- Closes the left side and half the top of a 450 mm long clean-room axis, leaving a slot for the moving carriage. 600 a year.
- Datum: x outward from the centre plane, y from the middle, z from the mounting face.
- Base wall: outer face x 50, top z 40, with a sealing cord to press on at z 35.5 and M3 threads at y ±100, z 29. The base is wider below z 13.
- Brackets at both ends: sides at x 44.5, tops at z 56.5, M3 threads at x 41.5, y ±215.
- Slot edge at x 30. A steel band lies on the top at z 60, reaching x 37.5, and must be held down by a 5 x 1.5 magnet strip.
- The carriage inside reaches x 40 and z 55.5.
- End plates: M4 screws at x 49, z 55.
- Sensor rail: back at x 54, M3 screws at y 0 and ±157, z 46.4.

An angle of constant section, 450 long, calls for an extrusion in 6063-T6; after that it only needs cutting to length, drilling and tapping.

The skirt is 4 thick and hangs to z 20.5, so it overlaps the base wall by 19.5 and covers the cord. The deck is 3.5 thick and passes 1 mm over the carriage's body. A recess 1.5 deep at the slot's edge takes the magnet strip flush, so the band lies flat.

The M4 end screws go into a port in the corner, formed by the die at 3.3 mm. A 1.7 slit opens it to the inside, so the die needs no floating core. Only the last 10 mm at each end are tapped.

Screws through skirt and deck are countersunk, which keeps the outside smooth to wipe. The sensor rail's threads use the skirt's full 4 mm.

CAD program (build123d, mm):

```python
"""Left cover. It lies at negative x, so outward is -x here."""

from dataclasses import dataclass
from build123d import *

LENGTH = 450
END = LENGTH / 2
WALL_X = 50
INSIDE_X = 45
SIDE_X, DECK_Z, DECK_T, SKIRT_Z, SLOT_X = 54, 60, 3.5, 20.5, 30
MAGNET_W, MAGNET_T = 5, 1.5
PORT_X, PORT_Z, PORT_R = 49, 55, 4  # screw ports in the covers' corners
PORT_SLIT = 1.7  # opens each port to the inside
SIDE_SCREW_Y, SIDE_SCREW_Z, DECK_SCREW_X = 100, 29, 41.5
BRACKET_T = 20
BRACKET_Y = END - BRACKET_T / 2
G14 = 13.16
TRACK_Z = 46.4
TRACK_SCREWS = (-157, 0, 157)
UP = (0, 0, 1)
LEFT = (-1, 0, 0)
BOTH = (-1, 1)
PITCH = {3: 0.5, 4: 0.7, 5: 0.8, 6: 1, G14: 1.337}
CORE = {3: 2.5, 4: 3.3, 5: 4.2, 6: 5, G14: 11.8}
CLEAR = {3: 3.4, 4: 4.5, 5: 5.5, 6: 6.6}
SUNK_HEAD = 2.24  # ISO 10642, times the thread


@dataclass
class Holes:
    """Like holes in one face: their mouths, the face's outward normal, size and depth."""
    name: str
    at: list
    up: tuple
    d: float
    depth: float
    kind: str = "drill"  # or tap, ream
    blind: bool = False
    sink: float = 0
    counterbore: tuple = None

    @property
    def pilot(self):
        """Diameter and depth of the drill that goes first."""
        d, more = {"drill": (self.d, 0), "ream": (round(self.d - 0.2, 1), 1), "tap": (CORE.get(self.d), 2 * PITCH.get(self.d, 0))}[self.kind]
        return d, self.depth + more * self.blind

    def places(self, above=0):
        return [Plane(p, z_dir=self.up).offset(above).location for p in self.at]


def tapped(name, at, up, m, depth, blind=True):
    return Holes(name, at, up, m, depth, "tap", blind)


def sunk(name, at, up, m, depth, under=0):
    return Holes(name, at, up, CLEAR[m], depth, sink=SUNK_HEAD * m + 2 * under)


def drill(*groups):
    for holes in groups:
        with Locations(*holes.places()):
            if holes.sink:
                CounterSinkHole(holes.d / 2, holes.sink / 2, holes.depth, 90)
            else:
                Hole(holes.d / 2, holes.depth)
            if holes.counterbore:
                Hole(holes.counterbore[0] / 2, holes.counterbore[1])
            if holes.blind:
                Hole(holes.pilot[0] / 2, holes.pilot[1])


def outline(corners):
    """A face from its corners, (u, v) or (u, v, radius)."""
    with BuildSketch() as sketch:
        Polygon(*[c[:2] for c in corners], align=None)
        for u, v, r in [c for c in corners if len(c) == 3]:
            fillet(sketch.vertices().sort_by_distance((u, v))[0], r)
    face = sketch.face()
    return face if face.normal_at().Z > 0 else -face


def cover_section(side):
    recess_x, boss_x = SLOT_X + MAGNET_W + 0.2, INSIDE_X + 0.2
    corners = [(WALL_X, SKIRT_Z), (SIDE_X, SKIRT_Z, 1), (SIDE_X, DECK_Z, 5.5), (recess_x, DECK_Z), (recess_x, DECK_Z - MAGNET_T),
               (SLOT_X, DECK_Z - MAGNET_T), (SLOT_X, DECK_Z - DECK_T, 0.5), (boss_x, DECK_Z - DECK_T, 0.4),
               (boss_x, PORT_Z - PORT_R, 3), (WALL_X, PORT_Z - PORT_R, 1)]
    with BuildSketch() as section:
        add(outline([(side * c[0], *c[1:]) for c in corners]))
        with Locations((side * PORT_X, PORT_Z)):
            Circle(CORE[4] / 2, mode=Mode.SUBTRACT)
            Rectangle(PORT_R + 1, PORT_SLIT, 90 - side * 45, (Align.MAX, Align.CENTER), Mode.SUBTRACT)
    return section.face()


def cover_holes(side):
    holes = [sunk("side screws", [(side * SIDE_X, e * SIDE_SCREW_Y, SIDE_SCREW_Z) for e in BOTH], (side, 0, 0), 3, SIDE_X - WALL_X),
             sunk("deck screws", [(side * DECK_SCREW_X, e * BRACKET_Y, DECK_Z) for e in BOTH], UP, 3, DECK_T),
             *[tapped("screw port", [(side * PORT_X, e * END, PORT_Z)], (0, e, 0), 4, 10) for e in BOTH]]
    if side < 0:
        holes.append(tapped("sensor rail screws", [(-SIDE_X, y, TRACK_Z) for y in TRACK_SCREWS], LEFT, 3, SIDE_X - WALL_X, False))
    return holes


side = -1

with BuildPart() as cover:
    with BuildSketch(Plane.XZ):
        add(cover_section(side))
    extrude(amount=END, both=True)
    drill(*cover_holes(side))

result = cover.part
```
